A robot arm's base slips over a short upright post and is clamped to it by two M6 screws from one side. Something inside the post has to take their threads.
- The post is slotted profile, 40 mm square and 50 mm high, standing on a flat plate. Its slot is 8 mm wide between lips 4 mm thick; behind them the channel is 18 mm wide for 4.9 mm, then narrows.
- The screws lie on the slot's centreline, 30.5 and 44 mm above the plate. Their tips reach 10 mm behind the post's face.
- The arm tilts the base with up to 43 N m, in any direction. Toward the screws' side the base pivots at the plate, which makes about 580 N a screw on top of the clamping force. Away from it the base pivots on the post's top edge, only 19.5 and 6 mm from the screws, which makes about 1,700 N a screw.
- Once the base is on, nobody can reach or see into the slot, except through the base's two 6.6 mm screw holes.
- Outdoor use; three a year.

Two loose nuts would slide down the slot just when the base hides them. One bar that stands on the plate holds both threads at the right height by itself, so I make it as long as the post, 50 mm, and tap it at 30.5 and 44.

It is 15 mm wide, which drops into the 18 mm channel and bears 3.5 mm on each lip. It can stand up to 1.5 mm off the slot's middle, too far for a screw to find its thread, so a scriber through the lower screw hole centres the bar while the upper screw is started. At 5 mm thick it gives M6 five full pitches, and the screws' tips come 1 mm through. The threads run right through, so either face can point outward, as long as the threads are at the top.

Flat bar of 304 stainless is sawn to length, then drilled and tapped in a jig. Steel holds a short M6 thread better than aluminium would, and stainless needs no coating in a slot that stays damp.

The model, in FreeCAD:

```python
"""Nut bar."""

import FreeCAD as App
import Part
from FreeCAD import Vector

Y = Vector(0, 1, 0)
POST_HEIGHT = 50
NUT_BAR = (15, 5)


def nut_bar_threads():
    return [Part.makeCylinder(6 / 2, NUT_BAR[1], Vector(0, -NUT_BAR[1] / 2, z), Y) for z in (POST_HEIGHT - 19.5, POST_HEIGHT - 6)]


def make_nut_bar():
    """Stands on the arm plate in the post's slot, with its threads behind the holes of the base"""
    bar = Part.makeBox(*NUT_BAR, POST_HEIGHT, Vector(-NUT_BAR[0] / 2, -NUT_BAR[1] / 2, 0))
    return bar.cut(nut_bar_threads())


result = make_nut_bar()
Part.show(result)
```
